Each pole of a 125 A circuit breaker hands its current to the outgoing cable through this part, which joins the cable's lug to a brass heater. Take the M6 terminal screw's axis as datum, and heights from the mounting plate. The lug lies at 21 mm, is up to 16 mm wide and reaches 9 mm inboard of the axis. The heater's upright end is 12.4 mm wide, presents its face 14.2 mm inboard and ends at 30 mm. The moulded base has a seat 16.4 mm wide, an M6 nut below it, an M2.5 screw from behind 8.2 mm inboard, and two keys 13.6 mm apart, from 4.4 to 7.2 mm inboard. A cable may pull with 200 N. At three a breaker, 600,000 are made a year.

Copper ETP, stamped and bent once, suits 600,000 a year, and silver plate keeps the lug joint sound. A strip 16 × 2.5 mm carries 125/40 = 3.1 A/mm².

The upstand rises with an inside radius of 2 mm, which ends 9.7 mm from the screw's axis, so a lug reaching 9 mm still lies flat. Its outer face has 7 mm of flat height against the heater, about 87 mm² of brazed joint.

Notches 1.4 mm deep in both edges fit the base's keys. They take the cable's pull, 200 N over about 2.3 mm² of flat or 87 MPa, and spare the small screw. The section there falls to about 31 mm², or 4 A/mm², over a few millimetres.

The seat's walls hold the pad against the terminal screw's torque. Ten coined serrations, 0.15 mm deep, bite into the lug. The M2.5 thread is tapped in the strip itself, so no second nut is needed.

The part in OpenSCAD (millimetres):

```openscad
// Load terminal. The origin lies on the mounting plate at the middle of the breaker,
// 60.5 inboard of the M6 terminal screw's axis; y runs outward to the cable, z up from the plate.

$fn = 96;

eps = 0.01;

SIDES = [-1, 1];
SEAM = 36;
// M6 terminals, 121 apart, for cable lugs that reach 9 past their hole
TERMINAL_Y = 60.5;
TERMINAL_Z = 21;
STRAP_END = 66.8;
PAD_R = 2;
STRAP_T = 2.5;
STRAP_W = 8;
STRAP_R = 2;
RISER_Y = 45.3;
STRAP_SCREW_Y = 52.3;
STRAP_Z = TERMINAL_Z - STRAP_T;
STRAP_THREAD = 2.5;
TERMINAL_HOLE = 6.6;
KEY_X = 6.6;
KEY_Y = [53.2, 56.2];
KEY_R = 0.7;
HEATER_T = 2;
HEATER_TOP = 30;

UPSTAND_Y = RISER_Y + (HEATER_T + STRAP_T) / 2;
SERRATION_W = 0.6;
SERRATION_DEPTH = 0.15;
SERRATIONS = [for (k = [0 : 9]) TERMINAL_Y + 1.2 * (k - 4.5)];

function arc(centre, r, from, to, steps = 24) =
    [for (i = [0 : steps])
        let (a = from + (to - from) * i / steps)
        centre + r * [cos(a), sin(a)]];

// Extrudes a (y, z) outline from x0 to x1.
module across(x0, x1) {
    translate([x0, 0, 0])
        rotate([90, 0, 90])
            linear_extrude(x1 - x0)
                children();
}

// The (y, z) section of the bent strip, with inside radius STRAP_R.
module band() {
    inside_y = UPSTAND_Y + STRAP_T / 2;
    centre = [inside_y + STRAP_R, TERMINAL_Z + STRAP_R];
    polygon(concat(
        [[STRAP_END + eps, STRAP_Z]],
        arc(centre, STRAP_R + STRAP_T, 270, 180),
        [[inside_y - STRAP_T, HEATER_TOP], [inside_y, HEATER_TOP]],
        arc(centre, STRAP_R, 180, 270),
        [[STRAP_END + eps, TERMINAL_Z]]
    ));
}

module load_plan() {
    difference() {
        hull() {
            translate([-STRAP_W, RISER_Y])
                square([2 * STRAP_W, 1]);
            for (s = SIDES)
                translate([s * (STRAP_W - PAD_R), STRAP_END - PAD_R])
                    circle(PAD_R);
        }
        for (s = SIDES)
            scale([s, 1])
                hull() {
                    for (y = [KEY_Y[0] + KEY_R, KEY_Y[1] - KEY_R])
                        translate([KEY_X + KEY_R, y])
                            circle(KEY_R);
                    translate([KEY_X + KEY_R, KEY_Y[0]])
                        square([STRAP_W - KEY_X, KEY_Y[1] - KEY_Y[0]]);
                }
    }
}

module terminal_pad_cuts() {
    for (hole = [[TERMINAL_HOLE, TERMINAL_Y], [STRAP_THREAD, STRAP_SCREW_Y]])
        translate([0, hole[1], STRAP_Z - eps])
            cylinder(d = hole[0], h = STRAP_T + 2 * eps);

    // coined serrations bite into the lug
    half_w = SERRATION_W / 2 * (1 + eps / SERRATION_DEPTH);
    across(-STRAP_W - eps, STRAP_W + eps)
        for (y = SERRATIONS)
            polygon([
                [y - half_w, TERMINAL_Z + eps],
                [y, TERMINAL_Z - SERRATION_DEPTH],
                [y + half_w, TERMINAL_Z + eps]
            ]);
}

module terminal() {
    difference() {
        intersection() {
            across(-STRAP_W - eps, STRAP_W + eps) band();
            linear_extrude(SEAM) load_plan();
        }
        terminal_pad_cuts();
    }
}

terminal();
```
